Between a track's plastic drive wheel and its 30 mm steel shaft sits a hub that passes 130 N m at peak, in either direction. Measured from the shaft's 35 mm shoulder, against which it rests, the wheel's web lies from 8 to 33 mm with a 56 mm bore, and a 3 mm clamping ring follows it; four M8 bolts on a 76 mm circle pass through both, and the wheel's rim reaches out to 58 mm. The shaft carries an 8 mm wide key from 20 to 70 mm, which stands 3 mm proud, and stays 30 mm thick up to 163 mm. Hand tools must be able to lock the hub in place with the wheel fitted; it runs wet and salty, and 60 a year are made.

The torque settles the length. 130 N m at a radius of 15 mm is 8.7 kN on the key, whose flat flanks bear over 42 x 3 mm: 69 MPa, well within aluminium 6061-T6. A hub 72 mm long covers the whole key.

It also carries an M6 set screw, pressing on the key, at 64 mm. That lies beyond the wheel's rim at 58 mm, so a hex key can reach it with the wheel in place.

The flange is 98 mm across and 8 mm thick, which brings the web to its position and backs the four bolts in 9 mm holes. The wheel centres on a 55.8 mm spigot, with 0.1 mm of play all round.

Bore, spigot and flange face are turned in one chucking, so the wheel runs true to the shaft. The keyway is then broached right through, and the bolt holes are drilled in a jig.

The model, in CadQuery:

```python
"""Drive hub."""

import cadquery as cq

CLEAR = {3: 3.4, 4: 4.5, 5: 5.5, 6: 6.6, 8: 9, 10: 11}  # ISO 273 medium clearance holes
hub_d = 56
hub_flange_d = 98
hub_flange_t = 8
hub_l = 72
hub_pcd = 76
hub_bolts = 4
hub_screw_z = 64
shaft_bore = 30
key_w = 8
keyway_top = 3.3

spigot = hub_d / 2 - 0.1

flange = cq.Workplane("XY").circle(hub_flange_d / 2).extrude(hub_flange_t).edges("%CIRCLE").chamfer(0.5)
barrel = cq.Workplane("XY").circle(spigot).extrude(hub_l).faces(">Z").edges().chamfer(1)

hub = (
    flange.union(barrel)
    .cut(cq.Workplane("XY").circle(shaft_bore / 2).extrude(hub_l))
    .faces("<Z or >Z")
    .edges(cq.selectors.RadiusNthSelector(0))
    .chamfer(0.5)
)

bolt_holes = (
    cq.Workplane("XY")
    .polarArray(hub_pcd / 2, 180 / hub_bolts, 360, hub_bolts)
    .circle(CLEAR[8] / 2)
    .extrude(hub_flange_t)
)
keyway = cq.Workplane("XY").box(shaft_bore / 2 + keyway_top, key_w, hub_l, centered=(False, True, False))
# M6 set screw on the key
set_screw = (
    cq.Workplane("YZ", origin=(shaft_bore / 2, 0, hub_screw_z))
    .circle(6 / 2)
    .extrude(hub_d / 2)
)

result = hub.cut(bolt_holes).cut(keyway).cut(set_screw)
```
